A toy's battery box has four output ports, each with four upright blades at 2.3 mm pitch, so 960,000 blades are needed a year. With the circuit board's top face as zero, the board is 1.2 mm thick and has a 1.3 mm round hole for each blade.

A plastic carrier stands on the board and is loaded from below. It has a slot of 0.78 × 1.14 mm for each blade, from 1.0 to 6.4 mm, over a common pocket 1.1 mm wide and 8.8 mm long. The plug's fork closes across the 0.78 mm direction. It is made for 0.8 mm, touches between 7.1 and 7.3 mm and presses with 1.3 N a side. The port's rim, at 8.2 mm, must shield the tip. A blade may carry up to 1 A, and takes the push of every plugging.

The fork sets the thickness at 0.8 mm. The blade itself need not spring, so plain brass sheet will do, blanked flat in one stroke and tinned for solder and contact.

The blade is 1.2 mm wide, which makes it 0.06 mm tight in the carrier's slot, and 0.02 mm tight in thickness. It ends at 8.0 mm, 0.2 mm below the rim. Only the last 0.4 mm narrows, to lead it into the carrier, so the fork bears on full width.

At the foot a shoulder, 1.7 mm wide and 1.0 mm high, fills the height of the pocket. It stops the blade as it is pressed in, and passes the push of a plug to the board's face instead of the solder. Neighbouring shoulders stay 0.6 mm apart. The tail is 0.8 mm square, 1.13 mm across its corners, so it enters the round hole and stands 1.0 mm out below for soldering.

The model, in build123d:

```python
"""Port contact. Flat, long along X: a tail for the board, a shoulder that stands on it at x = 0, and a pointed blade."""

from build123d import *

PLATE = 3.2


def with_pegs(builder, pegs=()):
    """The finished solid. Its list of pegs, for parts with studs or pin ends, stays empty here."""
    solid = builder.part
    solid.pegs = list(pegs)
    return solid


def polygon(points, plane=Plane.XY):
    with BuildSketch(plane) as sketch:
        with BuildLine():
            Polyline(*points, close=True)
        make_face()
    return sketch.sketch


BOX_HIGH = 10 * PLATE
BOX_BOARD = (47.0, 27.0, 1.2)
BOX_BOARD_Z = 24.4
PORT = (7.0, 13.4, 1.8)
BLADE = (0.8, 1.2)
BLADE_TAIL = 0.8
BLADE_SHOULDER = (1.0, 1.7)
BOX_FACE = BOX_BOARD_Z + BOX_BOARD[2]
BLADE_TIP = BOX_HIGH + PORT[2] - 0.2 - BOX_FACE
BLADE_HALF = [(-BOX_BOARD[2] - 1, BLADE_TAIL / 2), (0, BLADE_TAIL / 2), (0, BLADE_SHOULDER[1] / 2), (BLADE_SHOULDER[0], BLADE_SHOULDER[1] / 2), (BLADE_SHOULDER[0], BLADE[1] / 2), (BLADE_TIP - 0.4, BLADE[1] / 2), (BLADE_TIP, BLADE[1] / 2 - 0.2)]

with BuildPart() as part:
    extrude(polygon(BLADE_HALF + [(x, -y) for x, y in BLADE_HALF[::-1]]), BLADE[0], dir=(0, 0, 1))

result = with_pegs(part)
```
